This cover closes the rear of a robot cleaner's fan unit, lets out the air drawn through a 26 mm impeller eye, and holds the unit's foot down in the dirt bin; 50,000 are needed a year. From the robot's upright axis and the floor, it continues a body surface of radius 160 mm at height 15, shrinking 0.065 mm per mm upward, in a gap 85.5 mm wide at its top, height 66.7, and 84.4 mm at its foot; the ABS fan housing's open edge lies 2.2 mm inside it, with inner walls 40.8 mm off centre and a plate across from 38.5 to 40.9. The bin's floor has its underside at 15.5 with two 14.6 mm notches from 146.2 mm rearward, centred 28 mm each side, a sprung lip rises to 16.4 just outside the surface, and a latch ledge 29.2 mm wide, its underside at 55, must stop 4 mm lower against 20 N.

The grille is a 2.2 mm curved plate, 84 mm wide, that fills the gap between housing and body surface. ABS suits it because it welds to an ABS housing; two ribs inside locate it first.

Of six rows of four 16.5 by 1.7 mm slots, the inner plate covers the top one; 560 mm² stay open. The impeller's eye has 530 mm², so the grille isn't the narrowest passage, and no finger enters.

The latch opening is 30 mm wide and starts at height 51, where its lower edge stops the ledge. About 10 mm of solid plate beneath takes the finger's push.

Two toes, 13.5 mm wide at the plate and 10.6 mm at their tips, pass through the notches and reach forward under the bin's floor to 128 mm. They slope away toward their tips, which eases them in. The bottom edge stays square so that the sprung lip holds it; the others are chamfered 0.8 mm. The mould draws rearward, through slots and latch opening alike.

The part in build123d (millimetres):

```python
"""Fan grille."""

from math import hypot
from build123d import *

SHUT = 3  # lean of the edges at which the halves of a mould shut on each other
WALL = 2.4  # the bin's floor
PLATE = 3.0  # deck and chassis floor
RADIUS, HEM, LEAN = 160, 15, 0.065  # the wall starts HEM above the floor and leans in by LEAN
BROW = 67.3  # upper edge of the body's opening for the bin
BELLY = 12.4  # underside of the chassis
FLOOR = BELLY + PLATE
BIN_TOP = 66.7
FAN_HALF = 42
GRILLE_LOW = 15.7
VENT_COLUMNS, VENT_W, VENT_PITCH = 4, 16.5, 19
VENT_ROWS, VENT_H, VENT_LOW = 6, 1.7, 22
VENT_RISE = 3.5
LATCH_HALF = 15
LATCH_LOW = 51
TUB_LOW = FLOOR + 0.1
BIN_WALL = WALL
FAN_LOW = TUB_LOW + BIN_WALL
FAN_TOE_Y, FAN_TOE_W, FAN_TOE_X = 28, 14, (128, 146.5)  # toes of the fan unit, under the bin's floor
FAN_HEEL = (FAN_TOE_X[1] + 2, TUB_LOW - 2.1)  # their lowest edge


def facing_up(face):
    return face if face.normal_at().Z > 0 else -face


def rounded(face, r, near):
    return face.fillet_2d(r, [min(face.vertices(), key=lambda v: hypot(v.X - p[0], v.Y - p[1])) for p in near])


def outline(*points):
    """A polygon; a point's third number rounds that corner."""
    face = Face(Wire.make_polygon([p[:2] for p in points]))
    for p in points:
        if len(p) > 2 and p[2]:
            face = rounded(face, p[2], [p])
    return facing_up(face)


def rect(x0, x1, y0, y1, r=0):
    return outline((x0, y0, r), (x1, y0, r), (x1, y1, r), (x0, y1, r))


def square(x, y, w, h, r=0):
    return rect(x - w / 2, x + w / 2, y - h / 2, y + h / 2, r)


def prism(face, start, end, taper=0, along="z"):
    """The face drawn from start to end, narrowing by taper degrees. Along x it is sketched in (y, z), along y in (x, z)."""
    plane, way = {"x": (Plane.YZ, 1), "y": (Plane.XZ, -1), "z": (Plane.XY, 1)}[along]
    solid = Solid.extrude(face, (0, 0, way * (end - start)))
    if taper:
        sides = [f for f in solid.faces() if abs(f.normal_at().Z) < 0.5]
        solid = solid.draft(sides, Plane((0, 0, 0), z_dir=(0, 0, way * (end - start))), taper)
    return plane.location * Pos(0, 0, way * start) * solid


def prisms(faces, *sizes, **words):
    return [prism(f, *sizes, **words) for f in (faces if isinstance(faces, list) else [faces])]


def pocket(faces, *sizes, **words):
    add(prisms(faces, *sizes, **words), mode=Mode.SUBTRACT)


def cut(*solids):
    add(list(solids), mode=Mode.SUBTRACT)


def spun(face, x=0, y=0):
    """A profile in (radius, height), revolved about an upright axis."""
    return Pos(x, y) * Solid.revolve(Plane.XZ.location * face, 360, Axis.Z)


def wall_r(z, inset=0):
    return RADIUS - (z - HEM) * LEAN - inset


def drum(inset, z0=0, z1=BROW + 2):
    """The cone of the side wall, set in by inset."""
    return Rot(0, 0, 41) * spun(outline((0, z0), (wall_r(z0, inset), z0), (wall_r(z1, inset), z1), (0, z1)))


def twins(solid):
    return [solid, solid.mirror(Plane.XZ)]


def across_toes(side):
    """That side view, as wide as the two toes of the fan unit."""
    return twins(prism(side, 0, 60, along="y") & prism(square(FAN_TOE_Y, 15, FAN_TOE_W, 20), RADIUS, FAN_TOE_X[0], SHUT, along="x"))


vents = [square((i - (VENT_COLUMNS - 1) / 2) * VENT_PITCH, VENT_LOW + k * VENT_RISE, VENT_W, VENT_H, 0.6) for i in range(VENT_COLUMNS) for k in range(VENT_ROWS)]
(tip, step), top = FAN_TOE_X, FAN_LOW - 0.1
toe = outline((tip, FAN_HEEL[1] + 0.4), FAN_HEEL, (step + 4, GRILLE_LOW - 0.3), (RADIUS, GRILLE_LOW - 0.1), (RADIUS, top), (step, top - 0.2), (step, TUB_LOW - 0.03),
              (tip + 1.5, TUB_LOW - 0.22), (tip, TUB_LOW - 0.7))
with BuildPart() as grille:
    add(drum(0, GRILLE_LOW, BIN_TOP) & prism(rect(-FAN_HALF, FAN_HALF, 0, 80), 140, 170, along="x"))
    face = max((f for f in grille.faces() if f.geom_type == GeomType.CONE), key=lambda f: f.area)
    chamfer([edge for edge in face.edges() if edge.center().Z > GRILLE_LOW + 1], 0.8)
    cut(drum(2.2))
    pocket(vents + [rect(-LATCH_HALF, LATCH_HALF, LATCH_LOW, 80, 1)], 140, 170, along="x")
    add([prism(rect(y - 0.7, y + 0.7, 42, 60), 146, 156, -1, along="x") & drum(1) for y in (-39.6, 39.6)])  # locate it in the housing
    add([solid & drum(1.5) for solid in across_toes(toe)])

result = grille.part
```
